- Closes a slot in the side of a screw-drive housing and holds the guide key that stands in it.
- Datum: the slot's centre, on a flat aluminium face 74 high.
- Slot: 160 × 12, round ends, through a 9 mm wall.
- Key: bronze, fits the slot with 0.04 play, flush with the face; two M4 threads 144 apart on the centreline.
- Housing: M5 threads at 50 either way along and 16 up and down; two 4 mm dowels at mid length, 16 up and down.
- The key's side force, 1.6 kN at full press, goes into the slot's flanks.
- A neighbouring cover begins 28 from the centreline.
- Must keep out dust and splashes (IP54) and come off for a new key.
- 200 a year.

With the side force going into the slot, this cover only has to hold the key at its depth, keep it central and close the opening. A flat plate does that.

I laser-cut it from 4.76 mm S355 as a round-ended strip, 180 × 50. That leaves 10 mm of land beyond each end of the slot and 19 along its sides, and keeps 3 mm clear of the neighbouring cover. Whether that land alone keeps splashes out must be tested.

Four M5 screws hold it to the housing and two M4 hold the key to it. All are countersunk; the M5 sink is 2.9 deep, so there is metal left under the heads. The two dowel holes are reamed 0.03 over 4 mm: the pins stay in the housing and the cover lifts off with its key, then goes back to the same place.

The model, in build123d:

```python
"""Guide cover."""

from dataclasses import dataclass
from build123d import *

DOWN = (0, 0, -1)
SIDES = (-1, 1)
CUT = Mode.SUBTRACT
COARSE = {3: 0.5, 4: 0.7, 5: 0.8, 6: 1, 8: 1.25, 10: 1.5, 12: 1.75, 14: 2}  # ISO 261 pitches
CLEAR = {3: 3.4, 4: 4.5, 5: 5.5, 6: 6.6, 8: 9, 10: 11, 12: 13.5, 14: 15.5}  # ISO 273 medium
SUNK_HEAD = 2.24
SLIP = 0.03


@dataclass(frozen=True)
class Holes:
    """Like holes: how they are made, their size and depth, the way that the tool goes, and their mouths."""

    kind: str  # drill, flat (a counterbore), ream, bore or tap
    d: float
    depth: float
    along: tuple
    at: list
    through: bool = False
    sink: float = 0  # diameter of a countersink or lead-in at the mouth
    fine: float = 0  # pitch of a fine thread

    @property
    def pitch(self):
        return self.fine or COARSE[self.d]

    @property
    def core(self):
        return round(self.d - self.pitch + 0.001, 1)

    @property
    def drilled(self):
        """Depth of the drilled hole: three pitches past a blind thread."""
        return self.depth + 3 * self.pitch if self.kind == "tap" and not self.through else self.depth


def corners(a, b, centre=(0, 0)):
    return [(centre[0] + i * a, centre[1] + j * b) for i in SIDES for j in SIDES]


def on_z(z, places):
    return [(x, y, z) for x, y in places]


GUIDE_COVER = (180, 50, 4.76)
GUIDE_SCREWS, GUIDE_PINS, GUIDE_KEY_SCREWS = corners(50, 16), [(0, side * 16) for side in SIDES], [(side * 72, 0) for side in SIDES]
GUIDE_COVER_HOLES = [Holes("drill", CLEAR[5], GUIDE_COVER[2], DOWN, on_z(GUIDE_COVER[2], GUIDE_SCREWS), through=True, sink=SUNK_HEAD * 5),
                     Holes("drill", CLEAR[4], GUIDE_COVER[2], DOWN, on_z(GUIDE_COVER[2], GUIDE_KEY_SCREWS), through=True, sink=SUNK_HEAD * 4),
                     Holes("ream", 4 + SLIP, GUIDE_COVER[2], DOWN, on_z(GUIDE_COVER[2], GUIDE_PINS), through=True)]


def outline(points, plane=Plane.XY):
    """A sketch through corners (u, v) or (u, v, radius)."""
    with BuildSketch() as sketch:
        Polygon(*[p[:2] for p in points], align=None)
        for u, v, radius in (p for p in points if len(p) == 3):
            fillet(sketch.vertices().sort_by_distance((u, v, 0))[0], radius)
    return plane * sketch.sketch


def slot(plane, length, width, depth, mode=Mode.ADD):
    with BuildSketch(plane) as sketch:
        SlotOverall(length, width)
    extrude(sketch.sketch, amount=depth, mode=mode)


def chamfered(outside, inside=()):
    """The outside and the bore of a round piece as (diameter, z), with the chamfers of (diameter, z, chamfer) worked out."""
    inside = list(inside) or [(0, outside[0][1])]
    if inside[-1][1] < outside[-1][1]:
        inside.append((0, outside[-1][1]))
    loop = list(outside) + inside[::-1]
    made = []
    for k, (d, z, *size) in enumerate(loop):
        here = Vector(d / 2, z)
        ways = [(Vector(p[0] / 2, p[1]) - here).normalized() * size[0] for p in (loop[k - 1], loop[(k + 1) % len(loop)])] if size else [Vector()]
        made.append([(2 * (here + way).X, (here + way).Y) for way in ways])
    return sum(made[:len(outside)], []), sum(made[len(outside):], [])[::-1]


def turned(outside, inside=(), mode=Mode.ADD):
    if inside and inside[0][1] > outside[0][1]:
        inside = [(0, outside[0][1]), *inside]
    outside, inside = chamfered(outside, inside)
    revolve(outline([(d / 2, z) for d, z in outside + inside[::-1]], Plane.XZ), Axis.Z, mode=mode)


def drill(table):
    for holes in table:
        over = 0.01 if holes.through else 0
        wall = [(holes.sink, 0), (holes.d, (holes.sink - holes.d) / 2)] if holes.sink else [(holes.d, 0)]
        wall.append((holes.d, holes.depth + over))
        if holes.drilled > holes.depth:
            wall += [(holes.core, holes.depth), (holes.core, holes.drilled)]
        with BuildPart() as cutter:
            turned(wall)
        with Locations(*[Plane(mouth, z_dir=holes.along) for mouth in holes.at]):
            add(cutter.part, mode=CUT)


with BuildPart() as cover:
    slot(Plane.XY, *GUIDE_COVER)
    drill(GUIDE_COVER_HOLES)

result = cover.part
```
